- Turns a lift cam and carries a crank roller that raises a cart on its wheels.
- Along the axis from the datum: coupling with a 22.4 mm hexagon socket, available from 234 to 259 mm; cam and hub, bore 25.03 with an 8 mm keyway, 259 to 306; roller bearings, bore 25 at 312 to 327 and bore 30 at 360 to 376; a sleeve, bore 30.1, at 376 to 382, which butts on the crank and is relieved there by 1.5 mm for a fillet.
- The crank roller's stud is 16 mm plain for 15.5 mm, then M16 × 1.5, 32.5 long in all. Its axis lies 24 mm off centre, 57° from the line opposite the cam's keyway: to one side in two corners, to the other side in the other two.
- Room for the crank: radius 39 mm, from 382 to 416.
- Load: 7 kN up on the roller, centred 10 mm beyond the crank's face, and at the same time 3.7 kN down on the cam, centred at 294 mm. Torque: up to 225 N m.
- 800 a year.

The roller overhangs its bearing, so bending decides the journal. With the crank's face at 415 mm, 7 kN acts 43 mm beyond the shoulder at 382: 300 N m. On 30 mm that is 113 MPa, and 150 under the bearing's middle, 57 mm from the load. The shaft is therefore 42CrMo4, with a 1.2 mm fillet in the corner.

Shaft and crank are one piece. The crank is a plain 74 mm disc, 33 mm thick, which can be turned with the journals and takes the whole stud. It has two reamed and threaded places, one at each 57° position, so the same shaft fits all four corners.

The journal drops to 25 mm at 329 mm, between the bearings, with a second fillet. The cam's 3.7 kN, 26 mm from the middle of its bearing, bends this end with 63 MPa. A 45 mm keyway drives the cam. The end is milled to a hexagon 22.35 mm across flats, close in its socket. Bearing seats are ground, and the rest is blackened.

The part in build123d (millimetres):

```python
"""Eccentric shaft."""

import math
from collections import namedtuple
from functools import cache
from build123d import *

CAM_T = 19.05
LEAD = 0.5  # lead-in chamfer of bores and shaft ends
SHAFT = 25
SEAT_FIT = 0.01
JOURNAL = SHAFT + SEAT_FIT  # ground to k5, in rolling bearings
Key = namedtuple("Key", "width height length depth")  # DIN 6885; depth is the shaft's keyway
CAM_KEY = Key(8, 7, 45, 4)
Bearing = namedtuple("Bearing", "bore outer width ring")
NUP205 = Bearing(25, 52, 15, 34.7)  # rollers, for up to 14 kN on the bearing beside the cam
NUP206 = Bearing(30, 62, 16, 41.2)  # behind each crank: 17 kN at full load, of the 36 that it bears
HOUSING_FIT = 0.02
SPACER_D, SPACER_L = 32, 6
Seal = namedtuple("Seal", "shaft outer wide")
CAM_SEAL = Seal(SPACER_D, NUP205.outer - HOUSING_FIT, 5)
Follower = namedtuple("Follower", "d wide rim stud pitch length plain collar race key")  # a roller on a stud
KRV35 = Follower(35, 18, 0.8, 16, 1.5, 32.5, 15.5, 27, 20, 8)
CRANK_R, CRANK_START = 24, 57  # the stud's distance from the axis, and its angle from the line opposite the keyway
CORNER_Y0 = 307
CAM_BEARING_Y = CORNER_Y0 + CAM_SEAL.wide
WEB_D = 74
WEB_Y0 = 382
WEB_Y1 = 415
WEB_FILLET = 1.2  # the journal bends with 113 MPa here at full load
CAM_Y = CAM_BEARING_Y - SPACER_L - CAM_T
CAM_HUB_L = 28
CAM_HUB_Y = CAM_Y - CAM_HUB_L
COUPLING_L = 50
SHAFT_JOINT_Y = CAM_HUB_Y - COUPLING_L / 2
HEX_END = 22.35
PITCH = {3: 0.5, 4: 0.7, 5: 0.8, 6: 1.0, 8: 1.25, 10: 1.5, 12: 1.75}
UP = (0, 0, 1)
DOWN = (0, 0, -1)
EAST = (1, 0, 0)
Drilling = namedtuple("Drilling", "kind at way d depth through pitch sink", defaults=(0, 0))


def tapped(d, spots, way, depth, through=False, pitch=None):
    return [Drilling("tap", p, way, d, depth, through, pitch or PITCH[d]) for p in spots]


def reamed(d, spots, way, depth, through=True):
    return [Drilling("ream", p, way, d, depth, through, 0, d + 2 * LEAD) for p in spots]


def core(hole):
    """Diameter and full depth of the drill that comes before a tap or reamer."""
    if hole.kind == "tap":
        return round(hole.d - hole.pitch + 0.001, 1), hole.depth + 3 * hole.pitch
    if hole.kind == "ream":
        return (round(hole.d - 0.2, 1) if hole.d <= 13 else round(hole.d) - 0.5), hole.depth + 1.5
    return hole.d, hole.depth


@cache
def hole_room(hole):
    r = hole.d / 2
    mouth = [(hole.sink / 2, 0), (r, hole.sink / 2 - r)] if hole.sink else [(r, 0)]
    if hole.through or hole.kind in ("flat", "bore"):
        end = [(r, hole.depth), (0, hole.depth)]
    else:
        d, deep = core(hole)
        end = [(r, hole.depth), *([(d / 2, hole.depth), (d / 2, deep)] if deep > hole.depth else []), (0, deep + 0.3 * d)]
    with BuildPart() as room:
        revolve(half_section([(0, 0), *mouth, *end]), Axis.Z)
    return room.part


def drill(holes):
    """Hole feature: takes a table of holes out of the piece that is being built."""
    add([Location(Plane(h.at, z_dir=h.way)) * hole_room(h._replace(at=None, way=None)) for h in holes], mode=Mode.SUBTRACT)


def half_section(points):
    return Face(Wire.make_polygon([(r, 0, z) for r, z in points]))


def stepped(outside, inside=None, chamfer_by=LEAD):
    """Half section of a turned piece. Steps are z, d, z, d, ..., z; outer corners are chamfered, except beside grooves."""
    def run(steps):
        return [(steps[k] / 2, steps[k + side]) for k in range(1, len(steps), 2) for side in (-1, 1)]

    corners = run(outside) + (run(inside)[::-1] if inside else [(0, outside[-1]), (0, outside[0])])
    points = []
    for before, here, after in zip(corners[-1:] + corners, corners, corners[1:] + corners[:1]):
        back, on = Vector(before) - Vector(here), Vector(after) - Vector(here)
        if here[0] and on.cross(back).Z > 0 and min(back.length, on.length) > 3.2 * chamfer_by:
            points += [tuple(Vector(here) + leg.normalized() * chamfer_by)[:2] for leg in (back, on)]
        else:
            points.append(here)
    return points


Keyseat = namedtuple("Keyseat", "key shaft z overrun", defaults=(0,))  # on the +X side, centred at z; overrun opens it toward +Z


def keyseats(seats):
    """Keyway feature of a shaft along Z."""
    for key, shaft, z, overrun in seats:
        floor = Plane((shaft / 2 - key.depth, 0, z + overrun / 2), x_dir=UP, z_dir=EAST)
        with BuildSketch(floor, mode=Mode.PRIVATE) as slot:
            SlotOverall(key.length + overrun, key.width)
        extrude(slot.sketch, key.depth + 1, dir=EAST, mode=Mode.SUBTRACT)


def outline(points, mode=Mode.ADD):
    area = sum(a[0] * b[1] - b[0] * a[1] for a, b in zip(points, points[1:] + points[:1]))
    Polygon(*(points if area > 0 else points[::-1]), align=None, mode=mode)


CRANK_JOURNAL, CRANK_SHOULDER = NUP206.bore + SEAT_FIT, CAM_BEARING_Y + NUP205.width + 2
ECCENTRIC = stepped((SHAFT_JOINT_Y, JOURNAL, CRANK_SHOULDER, CRANK_JOURNAL, WEB_Y0, WEB_D, WEB_Y1))
ECCENTRIC_CORNERS = [(JOURNAL / 2, CRANK_SHOULDER), (CRANK_JOURNAL / 2, WEB_Y0)]
ECCENTRIC_SEATS = [Keyseat(CAM_KEY, SHAFT, CAM_Y + CAM_T - CAM_KEY.length / 2 - 1)]
CRANK_SPOTS = [(-CRANK_R * math.cos(math.radians(CRANK_START)), hand * CRANK_R * math.sin(math.radians(CRANK_START)), WEB_Y1)
               for hand in (-1, 1)]
ECCENTRIC_HOLES = [*reamed(KRV35.stud, CRANK_SPOTS, DOWN, KRV35.plain, False),
                   *tapped(KRV35.stud, CRANK_SPOTS, DOWN, WEB_Y1 - WEB_Y0, True, KRV35.pitch)]


def hex_section(across_flats):
    with BuildSketch() as flats:
        RegularPolygon(across_flats / 2, 6, major_radius=False)
    return flats.sketch


with BuildPart() as shaft:
    with BuildSketch(Plane.XZ) as section:
        outline(ECCENTRIC)
        fillet([section.vertices().sort_by_distance((r, z, 0))[0] for r, z in ECCENTRIC_CORNERS], WEB_FILLET)
    revolve(axis=Axis.Z)
    keyseats(ECCENTRIC_SEATS)
    drill(ECCENTRIC_HOLES)
    with BuildSketch(Plane.XY.offset(SHAFT_JOINT_Y)):
        Circle(SHAFT)
        add(hex_section(HEX_END), mode=Mode.SUBTRACT)
    extrude(amount=CAM_HUB_Y - SHAFT_JOINT_Y, mode=Mode.SUBTRACT)

result = shaft.part
```
